This part hangs through a rail's 24 mm slot and links the rollers inside to a drive frame that rocks below. From the wheel shaft's axis, along the rail and upward in mm, it holds two 16 mm axle sleeves at ±53, 125; a hinge eye with a 26 mm pilot at 114, 35; and M6 screws of two anti-tip rollers at ±70, adjustable from 52 to 66. A 16 mm post at -114, 35 swings about the hinge from -1.9 to 7.9 degrees and must stop there; a flat 18 mm pad pushes up with 1,924 N at 184, 21; a grooved spool, core 20 and flanges 48, guides it at 60, -130; and the wheel's 44 mm hub passes through at the axis, rising 4 and dropping 15. An 8 mm tow pin pulls 250 N at the left end, about 35 up, and a cable rope hooks on at the right; 500 a year, indoors.

Nearly every interface lies in one plane, so one laser-cut sheet of 4 mm S355 can hold them all in register. It passes the 24 mm slot easily.

The window is wide around the hub but narrows toward the rail, which keeps metal in the necks between head and arms. The right neck carries the hinge and has a fillet of 35 mm; the left one has 15. The post's slot is an arc of 228 mm radius about the hinge, 17.5 mm wide, and its ends are the stops.

Two flanges, 36 mm high, are bent up beside the window. They stiffen the sides that reach back to the spool, where a flat sheet would twist.

The pad bears on the arm's edge, milled to a crown of 60 mm radius. It meets a line instead of a corner: 0.418 x √(1,924 x 210,000 / (4 x 60)) = 540 MPa. Three 10 mm holes at 25 mm pitch take the tow pin, and a 12 mm eye the rope. The plate is powder coated after welding, except on the crown.

CAD program (FreeCAD, mm):

```python
"""Carrier plate, lying on its side: the origin is on the wheel shaft's axis, x runs along the rail, and -y (front) is up in service."""

import math
import FreeCAD as App
import Part
from FreeCAD import Vector

SHEET = 4
BEND_R = 4
CUT_PLAY = 0.25  # a side, where a spigot or pilot enters a laser-cut hole
CLEAR = {5: 5.5, 6: 6.6, 8: 9, 10: 11}  # clearance holes, ISO 273 medium
STUD_X = 114
STUD_Y = -35
POST_D = 16  # the post that runs in the slot
HINGE_EYE_PILOT = 26
SLOT_PLAY = 0.75  # a side, for the frame's bends and welds
SWING = (-1.9, 7.9)  # degrees of the carrier, from pressed to released: 1.2 to 20.3 between rollers and tyre
HEAD_HALF, HEAD_FRONT, HEAD_R = 94, -150, 38
LEFT_NECK_R, RIGHT_NECK_R = 15, 35  # from head to arm; the right neck carries the hinge
ARM_FRONT, ARM_BACK, LEFT_END, RIGHT_END = -55, -11, -238, 195
TOW_FIRST, TOW_PITCH, TOW_Y, TOW_D = -225, 25, -36, 10
EYE_AT, EYE_D = (169, -31), 12
NOTCH_X, NOTCH_Y = 174, -21
CROWN_X, CROWN_R = 183.5, 60  # the notch is crowned: the flat pad bears on a line, at 540 MPa
STIFFENER_X, STIFFENER_FROM, STIFFENER_TO, STIFFENER_H = 143, 6, 68, 36
TAIL_HALF, TAIL_Y, TAIL_CORNER = 95, 117, 76  # the bridge behind the wheel
WINDOW = [(20, -64, 8), (30, -8, 8), (80, -8, 8), (92, 8, 4), (92, 46, 4), (50, 88, 4)]  # x, y, radius; it narrows before the wheel's hub, which keeps the necks wide
AXLE_X, AXLE_Y = 53, -125
ROLLER_D = 90
SLEEVE_D = 16
RAIL_LIPS = (4, 18)  # for enclosed aluminium rail with a slot of 24; thinnest and thickest that the stroke serves
RUNNING_Y = AXLE_Y + ROLLER_D / 2  # the top of the lip
KICK_X, KICK_ROLLER, KICK_PLAY = 70, (6, 20, 6), 0.3
KICK_SLOT = [RUNNING_Y + lip + KICK_PLAY + KICK_ROLLER[1] / 2 for lip in RAIL_LIPS]


def outline(points):
    """A face in the x-y plane through corners (u, v) or (u, v, radius)."""
    corners = [Vector(p[0], p[1], 0) for p in points]
    bends = []
    for i, p in enumerate(points):
        corner = corners[i]
        if len(p) == 2:
            bends.append((corner,))
            continue
        back = (corners[i - 1] - corner).normalize()
        ahead = (corners[(i + 1) % len(corners)] - corner).normalize()
        half = back.getAngle(ahead) / 2
        reach = p[2] / math.tan(half)
        middle = corner + (back + ahead).normalize() * (p[2] / math.sin(half) - p[2])
        bends.append((corner + back * reach, middle, corner + ahead * reach))
    edges = []
    for i, bend in enumerate(bends):
        last = bends[i - 1][-1]
        if (bend[0] - last).Length > 1e-6:
            edges.append(Part.LineSegment(last, bend[0]).toShape())
        if len(bend) == 3:
            edges.append(Part.Arc(*bend).toShape())
    return Part.Face(Part.Wire(edges))


def both_sides(half):
    """Corners on the right, then the same on the left."""
    return [*half, *[(-p[0], *p[1:]) for p in reversed(half)]]


def polar(radius, angle):
    return Vector(radius * math.cos(math.radians(angle)), radius * math.sin(math.radians(angle)), 0)


def hole(x, y, radius):
    return Part.makeCylinder(radius, SHEET, Vector(x, y, 0))


def arm_crown():
    """The end of the right arm, where the pad bears."""
    radius = 2
    centre = Vector(CROWN_X, NOTCH_Y - CROWN_R, 0)

    def corner(wall_x, x, distance):
        """The fillet between the wall and the crown, from the wall."""
        middle = Vector(x, centre.y + math.sqrt(distance ** 2 - (x - centre.x) ** 2), 0)
        wall = Vector(wall_x, middle.y, 0)
        touch = centre + (middle - centre) * (CROWN_R / distance)
        halfway = middle + ((wall - middle) + (touch - middle)).normalize() * radius
        return wall, halfway, touch

    inner = corner(NOTCH_X, NOTCH_X + radius, CROWN_R + radius)
    outer = corner(RIGHT_END, RIGHT_END - radius, CROWN_R - radius)
    left = Vector(NOTCH_X, EYE_AT[1], 0)
    right = Vector(RIGHT_END, EYE_AT[1], 0)
    return Part.Face(Part.Wire([
        Part.LineSegment(left, right).toShape(),
        Part.LineSegment(right, outer[0]).toShape(),
        Part.Arc(*outer).toShape(),
        Part.Arc(outer[2], Vector(CROWN_X, NOTCH_Y, 0), inner[2]).toShape(),
        Part.Arc(inner[2], inner[1], inner[0]).toShape(),
        Part.LineSegment(inner[0], left).toShape(),
    ]))


def kick_slot(x):
    half = CLEAR[6] / 2
    low, high = KICK_SLOT
    a, b = Vector(x - half, low, 0), Vector(x + half, low, 0)
    c, d = Vector(x + half, high, 0), Vector(x - half, high, 0)
    return Part.Face(Part.Wire([
        Part.Arc(a, Vector(x, low - half, 0), b).toShape(),
        Part.LineSegment(b, c).toShape(),
        Part.Arc(c, Vector(x, high + half, 0), d).toShape(),
        Part.LineSegment(d, a).toShape(),
    ]))


def stud_slot():
    """The left post's way about the hinge; the slot's ends are the stops."""
    half, play = POST_D / 2 + SLOT_PLAY, math.degrees(SLOT_PLAY / (2 * STUD_X))
    start, end = 180 - SWING[1] + play, 180 - SWING[0] - play
    middle = (start + end) / 2

    def at(radius, angle):
        return Vector(STUD_X, STUD_Y, 0) + polar(radius, angle)

    outer = [at(2 * STUD_X + half, angle) for angle in (start, middle, end)]
    inner = [at(2 * STUD_X - half, angle) for angle in (end, middle, start)]
    return Part.Face(Part.Wire([
        Part.Arc(*outer).toShape(),
        Part.Arc(outer[2], at(2 * STUD_X, end) + polar(half, end + 90), inner[0]).toShape(),
        Part.Arc(*inner).toShape(),
        Part.Arc(inner[2], at(2 * STUD_X, start) + polar(half, start - 90), outer[0]).toShape(),
    ]))


def carrier_web():
    """The carrier's flat sheet, without the two stiffeners."""
    side = STIFFENER_X - SHEET - BEND_R
    up = Vector(0, 0, SHEET)
    web = outline([(-HEAD_HALF, HEAD_FRONT, HEAD_R), (HEAD_HALF, HEAD_FRONT, HEAD_R), (HEAD_HALF, ARM_FRONT, RIGHT_NECK_R), (RIGHT_END, ARM_FRONT, 5),
                   (RIGHT_END, EYE_AT[1]), (NOTCH_X, EYE_AT[1]), (NOTCH_X, ARM_BACK, 2), (side, ARM_BACK, 10), (side, TAIL_CORNER, 8),
                   (TAIL_HALF, TAIL_Y, 12), (-TAIL_HALF, TAIL_Y, 12), (-side, TAIL_CORNER, 8), (-side, ARM_BACK, 10), (LEFT_END, ARM_BACK, 2),
                   (LEFT_END, ARM_FRONT, 2), (-HEAD_HALF, ARM_FRONT, LEFT_NECK_R)]).extrude(up)
    web = web.fuse(arm_crown().extrude(up)).removeSplitter()
    cuts = [outline(both_sides(WINDOW)).extrude(up)]
    cuts += [hole(TOW_FIRST + k * TOW_PITCH, TOW_Y, TOW_D / 2) for k in range(3)]
    cuts.append(hole(*EYE_AT, EYE_D / 2))
    cuts += [hole(x, AXLE_Y, SLEEVE_D / 2 + CUT_PLAY) for x in (-AXLE_X, AXLE_X)]
    cuts.append(hole(STUD_X, STUD_Y, HINGE_EYE_PILOT / 2 + CUT_PLAY))
    cuts += [kick_slot(x).extrude(up) for x in (-KICK_X, KICK_X)]
    cuts.append(stud_slot().extrude(up))
    return web.cut(cuts)


def stiffener():
    """The right stiffener, from the start of its bend."""
    inside, side = STIFFENER_X - SHEET, STIFFENER_X - SHEET - BEND_R
    section = outline([(side, 0), (STIFFENER_X, 0, BEND_R + SHEET), (STIFFENER_X, STIFFENER_H),
                       (inside, STIFFENER_H), (inside, SHEET, BEND_R), (side, SHEET)])
    section.Placement = App.Placement(Vector(0, STIFFENER_FROM, 0), App.Rotation(Vector(1, 0, 0), 90))
    solid = section.extrude(Vector(0, STIFFENER_TO - STIFFENER_FROM, 0))
    corners = [e for e in solid.Edges if e.CenterOfMass.z > STIFFENER_H - 0.01 and e.Length < SHEET + 0.01]
    return solid.makeFillet(2, corners)


right = stiffener()
left = right.mirror(Vector(0, 0, 0), Vector(1, 0, 0))

result = carrier_web().fuse([right, left]).removeSplitter()
Part.show(result)
```
